If no board lies under a nailing machine's chuck beam, the beam must land on two fixed stop screws. I need the piece on the beam that meets each screw.

The beam's lower bar is 45 mm high. From its rear face and its end: the stop screw's axis is 17 mm behind the face and 17 mm in from the end, and points up. Its polyurethane pad is 23 mm across. The contact face should be level with the bar's lower edge. A guide bar begins 5 mm beyond the bar's end.

The beam arrives at about 0.44 m/s, then rests with 1.3 kN on each stop. Quantity: 40 a year.

All this piece does is offer a flat face to the pad, so it is a plain block sawn from flat bar in S235 and welded to the beam. It has no holes.

It reaches 35 mm from the bar's face. The pad covers 5.5 to 28.5 mm, so it lands fully on steel. The width is 34 mm, centred on the screw, which puts the outer side flush with the bar's end and keeps the 5 mm gap to the guide.

The thickness is 20 mm. At the weld, 1.3 kN x 17 mm = 22 Nm on 34 x 20²/6 = 2270 mm³ gives 10 MPa. That leaves ample strength for the landing, which the pad softens. The block also stays within the bar's 45 mm height, with room for a weld above it.

The part in CadQuery (millimetres):

```python
"""Stop lug. x runs along the bar, y away from its rear face, z up.
The origin is the middle of the contact face, 17.5 behind the bar's rear face and 17 in from its end."""

import cadquery as cq

STOP_LUG = (34, 35, 20)

result = cq.Workplane("XY").box(*STOP_LUG, centered=(True, True, False))
```
